In a fibre splicer a sprung arm carries the groove in which a fibre lies. This part, on a geared stepper's shaft, raises and lowers the arm to bring two fibres into line. Each splicer has two: 16,000 a year.

Origin: the shaft's axis at the motor's face.
- Shaft: 3 mm across, ending at 10 mm, with a flat 1 mm from its axis.
- Motor screws' heads reach 2.5 mm from the face.
- The arm's flat underside rests on the part from above, between 4.4 and 9.6 mm from the face. It lies 4 mm above the axis at mid-setting and must move at least 0.4 mm up and down. It presses with about 4 N.
- The shaft turns ±45°. The motor has no sensor: it finds its end when something at 6 mm radius, 6.6 mm from the face, meets a fixed post.
- The base lies 7.2 mm below the axis.

A plain round disc, bored off centre, gives the arm a smooth track and needs no cam profile. With 0.7 mm of offset and ±45° the lift is 0.7 × sin 45° = ±0.49 mm. At mid-setting the offset lies level, where the lift follows the angle most evenly.

The disc is 8 mm across, so its top is 4 mm above the axis at mid-setting. It runs from 3.6 to 9.6 mm, under the arm's full width and 1.1 mm clear of the screw heads. At the thin side 1.8 mm of wall remains round the bore.

An M2 thread, square to the offset and 6.6 mm from the face, does two jobs. A set screw in it locks on the shaft's flat, and if it is 5 mm long its end stands out to 6 mm radius and meets the posts, still 1.2 mm above the base.

I turn the disc from stainless 303 about its own centre, then drill and ream the 3.03 mm bore in a jig.

The part in FreeCAD (millimetres):

```python
"""Eccentric."""

import FreeCAD as App
import Part
from FreeCAD import Vector

HUB_D = 8
SET_SCREW_Z = 6.6
CAM_Z = (3.6, 9.6)
THROW = 0.7
SHAFT_BORE = 3.03
SET_SCREW_D = 2

height = CAM_Z[1] - CAM_Z[0]
hub = Part.makeCylinder(HUB_D / 2, height, Vector(-THROW, 0, CAM_Z[0]))
bore = Part.makeCylinder(SHAFT_BORE / 2, height, Vector(0, 0, CAM_Z[0]))
cam = hub.cut(bore)

# Set screw hole, from the shaft bore out through the -Y side
set_screw = Part.makeCylinder(
    SET_SCREW_D / 2, HUB_D, Vector(0, 0, SET_SCREW_Z), Vector(0, -1, 0)
)

result = cam.cut(set_screw)
Part.show(result)
```
